Please design the outlet guard of a pool robot's pump. It keeps hands and toys out of the duct and leads the stream up through the hinged top cover.

Datum: pump axis, end face of the duct; x points aft.

- The duct's bore is 66 mm there. Two bosses for 2.9 mm screws stand at y ±44.
- The cover's opening is 64 × 66 mm, centred at x 1, with corners of 24 mm. Its upper surface lies 23.5 mm up at the axis and falls 5.5° toward the tail; the cover is 2.5 mm thick. It lifts away from the guard.
- A dirt basket leaves y ±51 free beside the screws.

The blades turn 66 mm below the duct's end. At least 20,000 litres an hour pass, in sun and chlorine. Report how the openings stand against ISO 13857. 60,000 a year.

The piece shows through the cover and stands in the sun, so it is moulded in ASA.

A short tube takes the stream from the round duct to the cover's squarer opening. It is 63.8 × 65.8 mm inside, with a wall of 2.7 mm at its foot. Its rim slopes with the cover and ends 0.6 mm below it, so the two don't touch.

Five bars run fore and aft at a pitch of 11.5 mm. They rise through the opening to the cover's surface and stay 1 mm inside its edge, which lets the cover lift off. They taper from 4.1 to 3.3 mm for the mould and leave about 2,480 mm² free, so 20,000 L/h pass at 2.2 m/s.

Two ears, 2.5 mm thick, take the screws and end at y ±48.5.

The gaps reach 8.6 mm. For slots of 8 to 10 mm ISO 13857 asks for 80 mm to the blades, for adults and for children from three years up alike. The cover's surface is lowest at the tail, 20 mm above the duct's end, so the blades lie at least 66 + 20 = 86 mm away; with the cover up, they are still 83 mm below the tube's rim. The guard meets the standard at either age.

Three bars at a pitch of 16 mm would leave about 2,940 mm² free and need only 1.9 m/s. But their gaps would reach 15.5 mm, with the blades within 90 mm; the standard then asks for 120, and for 900 where children can reach slots this long. They would stop a grown hand but not a finger, nor surely a small child's hand, so the two further bars are worth the flow they cost.

CAD program (build123d, mm):

```python
"""Grille. The end face of the duct, the brief's datum, lies at z = 250."""

import math
from build123d import *

WALL = 2.5
DRAFT = 1.0
FINE_DRAFT = 0.6
SIDES = (1, -1)
SMALL = dict(d=2.9, length=9.5, head=5.5, high=2.4, pilot=2.3, clear=3.4, boss=6.2)
TOP_Z = 285
GRILLE_LENGTH, GRILLE_WIDTH, GRILLE_R, GRILLE_Z, SCOOP_FALL, SLAT_PITCH = 64, 66, 24, 273.5, 5.5, 11.5  # gaps under 9, to ISO 13857
DUCT_TOP = 250
GRILLE_SCREW_Y = 44


def slope(degrees):
    return math.tan(math.radians(degrees))


def spot(axis, u, v, level):
    """The point (u, v) of a sketch across that axis: (x, y) across z, (x, z) across y, (y, z) across x."""
    return Vector({"x": (level, u, v), "y": (u, level, v), "z": (u, v, level)}[axis])


def rect(u0, u1, v0, v1, r=0):
    return [(u0, v0, r), (u1, v0, r), (u1, v1, r), (u0, v1, r)]


def centred(u, v, length, width, r=0):
    return rect(u - length / 2, u + length / 2, v - width / 2, v + width / 2, r)


def sketch(corners, axis="z", level=0, grow=0):
    """A face through corners (u, v) or (u, v, radius), offset outward by grow."""
    points = [Vector(c[0], c[1]) for c in corners]
    hand = math.copysign(1, sum(a.cross(b).Z for a, b in zip(points, points[1:] + points[:1])))
    bends = []
    for k, corner in enumerate(corners):
        a, b = (points[k] - points[k - 1]).normalized(), (points[(k + 1) % len(points)] - points[k]).normalized()
        turn = math.atan2(a.cross(b).Z, a.dot(b)) * hand
        tip = points[k] + Vector(a.Y + b.Y, -a.X - b.X) * (hand * grow / (1 + a.dot(b)))
        r = max(corner[2] + grow * math.copysign(1, turn), 0.3) if corner[2:] and corner[2] else 0
        run = r * math.tan(abs(turn) / 2)
        bend = [tip - a * run, tip + (b - a).normalized() * (math.hypot(r, run) - r), tip + b * run] if r else [tip]
        bends.append([spot(axis, p.X, p.Y, level) for p in bend])
    edges = []
    for bend, following in zip(bends, bends[1:] + bends[:1]):
        edges += [Edge.make_three_point_arc(*bend)] if len(bend) == 3 else []
        edges += [Edge.make_line(bend[-1], following[0])] if (bend[-1] - following[0]).length > 1e-6 else []
    return Face(Wire(edges))


def drawn(face, way, draft):
    """A face extruded along way, its sides leaning in by the draft."""
    solid = Solid.extrude(face, way)
    sides = [f for f in solid.faces() if abs(f.normal_at().dot(way.normalized())) < 0.5]
    return solid.draft(sides, Plane(face.center(), z_dir=way), draft) if draft else solid


def prism(corners, axis, start, end, draft=0, grow=0):
    """A sketch extruded along the axis from start to end."""
    return drawn(sketch(corners, axis, start, grow), spot(axis, 0, 0, end - start), draft)


def rod(u, v, d, axis, start, end, draft=0):
    """A round boss or hole, d across at its start."""
    plane, length = Plane(spot(axis, u, v, start), z_dir=spot(axis, 0, 0, end - start)), abs(end - start)
    return Solid.make_cone(d / 2, d / 2 - length * slope(draft), length, plane) if draft else Solid.make_cylinder(d / 2, length, plane)


def block(x0, x1, y0, y1, z0, z1):
    return prism(rect(x0, x1, y0, y1), "z", z0, z1)


def cut(features):
    add(features, mode=Mode.SUBTRACT)


def clearances(places, screw, start, end, axis="z"):
    return [rod(u, v, screw["clear"], axis, start, end) for u, v in places]


GRILLE = centred(1, 0, GRILLE_LENGTH, GRILLE_WIDTH, GRILLE_R)
SCOOP_PLANE = Pos(0, 0, GRILLE_Z) * Rot(0, SCOOP_FALL, 0)
GRILLE_SCREWS = [(0, GRILLE_SCREW_Y * s) for s in SIDES]

above = lambda depth: SCOOP_PLANE * block(-80, 80, -80, 80, -depth, 40)
with BuildPart() as grille:
    add([prism(GRILLE, "z", DUCT_TOP, TOP_Z, FINE_DRAFT, 2.6), prism(centred(0, 0, 9, 2 * GRILLE_SCREW_Y + 9, 4), "z", DUCT_TOP, DUCT_TOP + WALL)])
    cut([above(WALL + 0.6), prism(GRILLE, "z", DUCT_TOP - 1, TOP_Z, -FINE_DRAFT, -0.1), *clearances(GRILLE_SCREWS, SMALL, DUCT_TOP, DUCT_TOP + 4)])
    rim = above(WALL + 0.6).cut(prism(GRILLE, "z", DUCT_TOP, TOP_Z + 40, grow=-1))
    add([(prism(centred(0, SLAT_PITCH * k, 80, 4.1), "z", DUCT_TOP, TOP_Z, DRAFT) & prism(GRILLE, "z", DUCT_TOP, TOP_Z, grow=1)).cut(above(0), rim) for k in (-2, -1, 0, 1, 2)])

result = grille.part
```
